One of two folding blades of a drone propeller that turns anticlockwise, seen from above.

- The propeller sweeps a disc 228 mm across. The pair gives 2.45 N at 7,400 rpm in hover and 5.5 N at 11,000 rpm.
- The blade pivots on a 2.5 mm steel pin, 9.5 mm from the rotor's axis, between two plates 3.0 mm apart.
- The hub's core has a flat face 5.45 mm from the axis, and is 10 mm wide over its rounded edges. The blade must swing about 90° to either side and stop against the core.
- In flight it straightens by itself.
- Twigs and grit; users replace it often, so it must be cheap and well matched in weight.
- 16,000 a year.

Frequent replacement and matched weight call for moulding; PA6-GF30 keeps the thin blade stiff. At 11,000 rpm about 2.2 g at a mean radius of 51 mm pull with some 150 N. The eye, 7.6 mm wide, 2.8 mm thick and bored 2.7 mm, has 13.7 mm² beside its hole, so it sees about 11 MPa before the hole's effect.

The eye leaves 0.1 mm to each plate and 0.25 mm to the core. Behind it the neck is slightly wider, and its side meets the core's edge when the blade has swung about 90°.

The blade is widest near the root, 18 mm at radius 31, and narrows to 9 mm at radius 106. Its angle falls from 16° to 6°, since the outer part moves faster through the air. The nose is round. Measured upright, the body stays at least 0.85 mm thick so that the mould fills (square to its slope, just under 0.8 mm in a narrow strip beside the tail, which fills from the thicker body next to it), and thins to 0.3 mm only over the last millimetre at the trailing edge.

The part in build123d (millimetres):

```python
"""Blade anticlockwise. For a rotor that turns anticlockwise, seen from above.
The origin is on the pivot pin's axis, at half the eye's thickness; x points to the tip, and the rotor's axis is at x = -9.5."""

import math
from build123d import *

BLADE_T = 2.8
BLADE_PLAY = 0.1
PIVOT_R = 9.5
EYE_R = 3.8
BLADE_PIN_D = 2.5
BLADE_NOSE, BLADE_EDGE = 0.15, 0.3  # lands at the parting line
BLADE_WALL, BLADE_TAPER = 0.85, 1  # the least thickness, measured upright, up to the taper at the trailing edge
BLADE_ROWS = [(15, 3.8, 0, -3.8, 0, 2.6), (21, 4.8, 0.6, -5.8, -1.1, 2.2), (26.5, 5.5, 0.9, -8.8, -2.6, 1.9), (31, 5.8, 1, -12, -4.2, 1.8),
              (40, 6, 0.9, -10.5, -2.4, 1.7), (55, 5.8, 0.8, -9, -1.6, 1.5), (80, 5.2, 0.7, -7, -0.9, 1.3), (106, 4.6, 0.7, -4.6, -0.3, 1.1), (114, 1, 0.3, -4.4, -0.3, 0.9)]
CUT = Mode.SUBTRACT


def blade_line(row, u):
    """The camber line of a blade row, from the leading edge (0) to the trailing edge (1)."""
    r, y0, z0, y1, z1, _ = row
    camber = 0.045 * (y0 - y1) * min((r - BLADE_ROWS[0][0]) / 15, 1)
    return Vector(r - PIVOT_R, y0 + (y1 - y0) * u, z0 + (z1 - z0) * u + 4 * camber * u * (1 - u))


BLADE_STATIONS = [(0.025, 0.46), (0.1, 0.79), (0.3, 1), (0.55, 0.86)]  # along the chord: share of the thickness


def blade_section(row):
    """An aerofoil with a round nose and a tapered tail."""
    chord, thick = row[1] - row[3], row[5]
    nose, *body = [(u, share * thick) for u, share in BLADE_STATIONS]
    stations = [(0, BLADE_NOSE), nose, *((u, max(t, BLADE_WALL)) for u, t in body), (1 - BLADE_TAPER / chord, max(0.45 * thick, BLADE_WALL)), (1, BLADE_EDGE)]
    skins = [[blade_line(row, u) + Vector(0, 0, s * t / 2) for u, t in stations] for s in (1, -1)]
    top, bottom = (Edge.make_spline(points, parameters=[math.acos(1 - 2 * u * 0.95) for u, _ in stations]) for points in skins)
    return Wire([top, Edge.make_line(skins[0][-1], skins[1][-1]), bottom, Edge.make_line(skins[1][0], skins[0][0])])


neck = BLADE_ROWS[0][0] - PIVOT_R + 0.3
with BuildPart() as part:
    with BuildSketch():
        Circle(EYE_R)
        Polygon((0, -EYE_R), (neck, -EYE_R - 0.25), (neck, EYE_R + 0.25), (0, EYE_R), align=None)
        Circle(BLADE_PIN_D / 2 + BLADE_PLAY, mode=CUT)
    extrude(amount=BLADE_T / 2, both=True)
    add([Solid.make_loft([blade_section(row) for row in rows], ruled=len(rows) < 3) for rows in (BLADE_ROWS[:4], BLADE_ROWS[3:8], BLADE_ROWS[7:])])

result = part.part
```
